- Lets a light gate count the turns of a pipette's lead screw, and so the volume.
- One count must be worth less than 0.5 µL. The screw advances 1 mm a turn, and each piston displaces 44.2 µL per mm. The gate has two channels and gives four counts for each slot.
- Heights are taken from the end of the spacer on which the disc lies.
- Shaft: 4 mm across, with a flat 1.6 mm from its axis.
- Spacer below: 5.6 mm across. Gear hub above: 7.8 mm across; the two clamp the disc.
- Light gate: a gap from 0.85 mm below to 1.15 mm above datum, reaching inward from 9.4 to 6.4 mm off the axis.
- Speed about 830 rpm, both ways. Closed housing, 4 to 40 °C.
- 3,000 discs a year.

Twenty-five slots give 100 counts a turn, or 0.01 mm of travel: 0.01 × 44.2 = 0.44 µL, inside the 0.5 µL asked for. Fewer than 23 slots would miss it.

The disc is laser-cut from 0.3 mm stainless shim, which blocks the light fully and needs no press tool. At that thickness it has about 0.85 mm of air on each side in the gate.

Its slots are open at the rim, so the whole edge is one continuous cut. Teeth and gaps take equal angles, which spaces the counts evenly. The gaps are 0.8 mm wide at the root, well over the sheet's thickness, so the laser cuts them cleanly.

At 17.2 mm across, the rim stays 0.8 mm from the bottom of the gate's gap. The slots run in to a radius of 6.4 mm, as far as the gate reaches.

The 4.15 mm bore has a flat that stops the disc turning on the shaft.

The part in CadQuery (millimetres):

```python
"""Encoder disc."""

import math
import cadquery as cq

DISC_D, DISC_T, DISC_BORE, DISC_FLAT, DISC_SLOTS = 17.2, 0.3, 4.15, 1.65, 25


def disc_outline():
    """The encoder disc's rim: teeth as wide as their gaps."""
    tip, root, step = DISC_D / 2, DISC_D / 2 - 2.2, math.tau / DISC_SLOTS
    return [(r * math.cos(step * (k + share)), r * math.sin(step * (k + share))) for k in range(DISC_SLOTS) for r, share in ((tip, 0), (tip, 0.5), (root, 0.5), (root, 1))]


half_flat = math.sqrt((DISC_BORE / 2) ** 2 - DISC_FLAT**2)

bore = (
    cq.Workplane("XY")
    .moveTo(DISC_FLAT, half_flat)
    .threePointArc((-DISC_BORE / 2, 0), (DISC_FLAT, -half_flat))
    .close()
    .extrude(DISC_T)
)

disc = cq.Workplane("XY").polyline(disc_outline()).close().extrude(DISC_T).cut(bore)

result = disc
```
